- Bulkhead between a servo motor's wiring room and its brake. Front joint is the datum; the rear joint is 6 mm behind. Angles run anticlockwise from a flat's middle, seen from behind.
- Outside flush with both neighbours: 60 mm square, each corner cut back 10 mm so that a key reaches the motor's mounting screws.
- Both neighbours have 56 mm mouths, 3.2 mm deep. IP65.
- Four M3 tie screws, on a 63 mm circle at 31.5° from the flats' middles, end here. Their heads, 3 mm high, must lie below the rear joint.
- Three M3 screws from the brake housing, on a 44 mm circle at 90°, 210° and 330°, reach forward to 0.5 mm.
- Earth lead: M3 screw from the front, same circle, at 60°.
- Brake connector: body 6 x 4.8 mm, same circle, at 314°; it snaps into a panel 3 mm thick.
- A guard tube, 20.4 mm across, enters the centre to 2.9 mm.
- The brake's screw heads come forward to 4.5 mm, at 30°, 150° and 270°; its front plate, 51.2 mm across, comes to 6.2 mm.
- The brake's 2.1 N m passes through; 50,000 a year.

Two rooms, two joints and eight screws meet within 6 mm, which suits a die casting in A380 with turned spigots on both sides.

A 3 mm web lies from 0.5 to 3.5 mm, as thick as the connector's snap needs and 1 mm clear of the brake's screw heads. Its 21 mm hole fits closely round the guard.

A 3 mm web alone gives M3 screws little thread. Four bosses, 6 mm wide and tied to the outer wall, raise it to 5.2 mm. The brake's 2.1 N m at 22 mm radius puts only 2.1 / 0.022 / 3 = 32 N on each screw.

The tie screws' heads sit in notches on seats at 2 mm, so they end 1 mm below the joint. The notches open outward, beyond the O-rings, and a key can reach them.

The part in CadQuery (millimetres):

```python
"""Middle plate."""

import math
import cadquery as cq

SIDE = 60
SEAM = 0.4  # the chamfer that marks each joint of the housings
GROOVE, GROOVE_R, EDGE_R = 10, 5, 1.5  # corner grooves, for the mounting screws' key
MIDDLE_AT = 69.5
HOUSING_AT = 75.5
MIDDLE_L = HOUSING_AT - MIDDLE_AT
TIE_PCD, TIE_ANGLE, TIE_HOLE = 63, 31.5, 3.4
TIE_NOTCH, TIE_SEAT = 3, 2
DRAFT = 1
CORE_DRAFT = 3
LEAD_IN = 0.3
SLIP = 0.04
BORE = 56
SPIGOT_L, SPIGOT_WALL = 3, 1.9
GLAND_AT = 0.8
GLAND_W = 1.3
GLAND_DEPTH = 0.8
WEB_AT, WEB_T, WEB_HOLE, BOSS_W, BOSS_END = 0.5, 3, 21, 6, MIDDLE_L - 0.3
BRAKE_PCD = 44
THROUGH_ANGLE = 90
EARTH_ANGLE = 60
LEAD_ANGLE = 314
BRAKE_SOCKET = (6, 4.8)
BRAKE_SOCKET_PLAY = 0.1


def polar(r, angle):
    return r * math.cos(math.radians(angle)), r * math.sin(math.radians(angle))


def circle_of(pcd, count, start=0):
    return [polar(pcd / 2, start + k * 360 / count) for k in range(count)]


def slope(length, angle):
    return length * math.tan(math.radians(angle))


def turned(shape, angle):
    """The shape turned about the plate's axis."""
    return shape.rotate((0, 0, 0), (0, 0, 1), angle)


def half_section(points):
    """A round feature from its half section (r, z)."""
    return cq.Workplane("XZ").polyline(points).close().revolve(360, (0, 0, 0), (0, 1, 0))


def body_outline():
    """The section of all housings: a square with a groove in each corner."""
    groove = cq.Sketch().rect(2 * GROOVE, 2 * GROOVE).vertices().fillet(GROOVE_R)
    return (
        cq.Sketch()
        .rect(SIDE, SIDE)
        .rarray(SIDE, SIDE, 2, 2)
        .face(groove, mode="s")
        .reset()
        .vertices(">X or <X or >Y or <Y")
        .fillet(EDGE_R)
        .reset()
    )


def cast_body(length, draft):
    """A cast housing's outside, with the seam's chamfer on its rear edge."""
    return (
        cq.Workplane()
        .placeSketch(body_outline())
        .extrude(length, taper=draft)
        .faces(">Z")
        .edges()
        .chamfer(SEAM)
    )


def spigot(bore, root, way, play=SLIP):
    """A spigot's outside from root to tip, with its O-ring groove and lead-in."""
    r, floor = (bore - play) / 2, bore / 2 - GLAND_DEPTH
    steps = [
        (0, 0),
        (r, 0),
        (r, GLAND_AT),
        (floor, GLAND_AT),
        (floor, GLAND_AT + GLAND_W),
        (r, GLAND_AT + GLAND_W),
        (r, SPIGOT_L - LEAD_IN),
        (r - LEAD_IN, SPIGOT_L),
        (0, SPIGOT_L),
    ]
    return half_section([(a, root + way * b) for a, b in steps])


TIES = circle_of(TIE_PCD, 4, TIE_ANGLE)
THROUGHS = circle_of(BRAKE_PCD, 3, THROUGH_ANGLE)
EARTH_SPOT = polar(BRAKE_PCD / 2, EARTH_ANGLE)
SPIGOT_IR = BORE / 2 - SPIGOT_WALL


def tie_notch():
    """The cut around the first tie, out through a flat and into the groove beside it."""
    x, y = TIES[0]
    size = 2 * GROOVE
    grown = TIE_NOTCH + slope(MIDDLE_L - TIE_SEAT, DRAFT)
    return (
        cq.Workplane()
        .placeSketch(cq.Sketch().rect(size, size).vertices().fillet(grown).reset())
        .extrude(MIDDLE_L - TIE_SEAT, taper=DRAFT)
        .mirror("XY")
        .translate((x - grown + size / 2, y - grown + size / 2, MIDDLE_L))
    )


def web_recess(tip, floor):
    """The cored inside of a spigot, from its tip down to the floor."""
    foot = SPIGOT_IR - slope(abs(tip - floor), CORE_DRAFT)
    recess = half_section([(0, tip), (SPIGOT_IR, tip), (foot, floor), (0, floor)])
    return recess.faces(">Z" if floor > tip else "<Z").edges().fillet(0.8)


def web_boss():
    """A boss on the web, tied to the wall behind it."""
    r, wall = BRAKE_PCD / 2, SPIGOT_IR + SPIGOT_WALL / 2
    return (
        cq.Workplane(origin=(0, 0, WEB_AT + WEB_T))
        .moveTo(r, BOSS_W / 2)
        .threePointArc((r - BOSS_W / 2, 0), (r, -BOSS_W / 2))
        .lineTo(wall, -BOSS_W / 2)
        .lineTo(wall, BOSS_W / 2)
        .close()
        .extrude(BOSS_END - WEB_AT - WEB_T, taper=CORE_DRAFT)
    )


plate = cast_body(MIDDLE_L, DRAFT)
for k in range(4):
    plate = plate.cut(turned(tie_notch(), 90 * k))
plate = (
    plate.union(spigot(BORE, 0, -1))
    .union(spigot(BORE, MIDDLE_L, 1))
    .cut(web_recess(-SPIGOT_L, WEB_AT))
    .cut(web_recess(MIDDLE_L + SPIGOT_L, WEB_AT + WEB_T))
)
for angle in [EARTH_ANGLE, *[THROUGH_ANGLE + 120 * k for k in range(3)]]:
    plate = plate.union(turned(web_boss(), angle))
for spots, d in (([(0, 0)], WEB_HOLE), (TIES, TIE_HOLE), ([*THROUGHS, EARTH_SPOT], 3)):
    plate = plate.cut(cq.Workplane().pushPoints(spots).circle(d / 2).extrude(MIDDLE_L))

# the brake socket's hole
socket = (
    cq.Workplane()
    .rect(*[side + BRAKE_SOCKET_PLAY for side in BRAKE_SOCKET])
    .extrude(MIDDLE_L)
    .edges("|Z")
    .fillet(1)
    .translate((BRAKE_PCD / 2, 0, 0))
)
plate = plate.cut(turned(socket, LEAD_ANGLE))

result = plate
```
